This part turns between the two plates of a brake piston spreader and drives both studs apart. 20,000 a year. The closed plates stand 34 mm apart, inner face to inner face, with 2 mm kept free at each.

- End A: stud M14 x 2 left-hand, reaching 26 mm in when closed. Its tip carries a head 15 mm across, which must stop it after 16 mm.
- End B: hollow stud M20 x 1 right-hand, reaching 19.7 mm in, threaded from 13.4 mm inward. After 8 mm that thread must stop against a split ring, 3 mm wide and 1.2 mm thick.
- The ring must turn with this part and have room to spread over the 20 mm thread. It has a lug 2.6 mm wide and 0.9 mm high on its outer edge.
- Handle: two plates, 4.5 mm apart at mid-length, with 25 mm eyes.
- A pawl 4 mm thick, with tips of R1.8, pivots 25.5 mm from the axis. Steps of 20 degrees or less, both ways.
- Loads: 25 N m; 9 kN of thrust; 1.7 kN at the pawl.

The plates leave 30 mm of length. From end A the M14 thread runs 10 mm, since 26 - 16 = 10, and ends at the step that catches the head. From there a wider bore carries the M20 thread, with a 2 mm relief at its blind end.

At end B a lip 2.4 mm thick holds the split ring, so the ring's inner face lies 5.4 mm deep and stops the stud after 8 mm. The groove is 22.5 mm across, because the ring measures 22.4 mm when it spreads over the thread. That leaves only 1.1 mm of wall, the part's weak spot. A 3 mm keyway in the lip takes the lug.

The journals are 24.7 mm. Outside the M20 thread that leaves 2.35 mm, too little to key on a wheel, so the wheel is a flange of the same piece: 34 mm across, 4 mm thick. Its 22 round notches of R2 give 16.4 degrees a step and drive either way.

It is turned from 42CrMo4 bar at 30 HRC; only the milled wheel is hardened.

The model, in CadQuery:

```python
"""Ratchet sleeve. The origin lies on the axis at mid-length; end A is at -Z, end B at +Z."""

import cadquery as cq

SMALL_D = 14
LARGE_D = 20
SLEEVE_D, SLEEVE_L, EDGE_BREAK = 24.7, 30, 0.5
SMALL_NUT_L = 10  # length of the sleeve's small thread
STEP_Z = SMALL_NUT_L - SLEEVE_L / 2  # the step that the stop screw's head meets
RELIEF_D = 20.4
RELIEF_W = 2
LIP_D, LIP_W, GROOVE_D, GROOVE_W = 20.1, 2.4, 22.5, 3.2  # room for the ring to spread over the thread
KEYWAY_W = 3
KEYWAY_REACH = 11.5
KEYWAY_R = 1
WHEEL_D, WHEEL_T, NOTCHES, NOTCH_D, NOTCH_CIRCLE = 34, 4, 22, 4, 34.5
UNDERCUT_R, UNDERCUT_D = 0.5, 24.1  # round reliefs beside the wheel

sleeve = (
    cq.Workplane("XY")
    .circle(SLEEVE_D / 2)
    .extrude(SLEEVE_L / 2, both=True)
    .faces("<Z or >Z")
    .edges()
    .chamfer(EDGE_BREAK)
)
undercuts = (
    cq.Workplane("XZ")
    .pushPoints([(UNDERCUT_D / 2 + UNDERCUT_R, side * (WHEEL_T / 2 + UNDERCUT_R)) for side in (-1, 1)])
    .circle(UNDERCUT_R)
    .revolve(360, (0, 0, 0), (0, 1, 0))
)
sleeve = sleeve.cut(undercuts)

# the wheel is a notched flange of the sleeve itself
notches = (
    cq.Workplane("XY")
    .polarArray(NOTCH_CIRCLE / 2, 0, 360, NOTCHES)
    .circle(NOTCH_D / 2)
    .extrude(WHEEL_T, both=True)
)
wheel = cq.Workplane("XY").circle(WHEEL_D / 2).extrude(WHEEL_T / 2, both=True).cut(notches)
sleeve = sleeve.union(wheel)

small_bore = cq.Workplane("XY").circle(SMALL_D / 2).extrude(SLEEVE_L, both=True)
step = cq.Workplane("XY").workplane(offset=STEP_Z)
large_bore = step.circle(LARGE_D / 2).extrude(SLEEVE_L / 2 - LIP_W - STEP_Z)
relief = step.circle(RELIEF_D / 2).extrude(RELIEF_W)
groove = (
    cq.Workplane("XY")
    .workplane(offset=SLEEVE_L / 2 - LIP_W)
    .circle(GROOVE_D / 2)
    .extrude(-GROOVE_W)
)
top = cq.Workplane("XY").workplane(offset=SLEEVE_L / 2)
lip = top.circle(LIP_D / 2).extrude(-LIP_W)
keyway = (
    top.center(KEYWAY_REACH / 2, 0)
    .rect(KEYWAY_REACH, KEYWAY_W)
    .extrude(-LIP_W)
    .edges("|Z")
    .fillet(KEYWAY_R)
)

result = (
    sleeve.cut(small_bore)
    .cut(large_bore)
    .cut(relief)
    .cut(groove)
    .cut(lip)
    .cut(keyway)
)
```
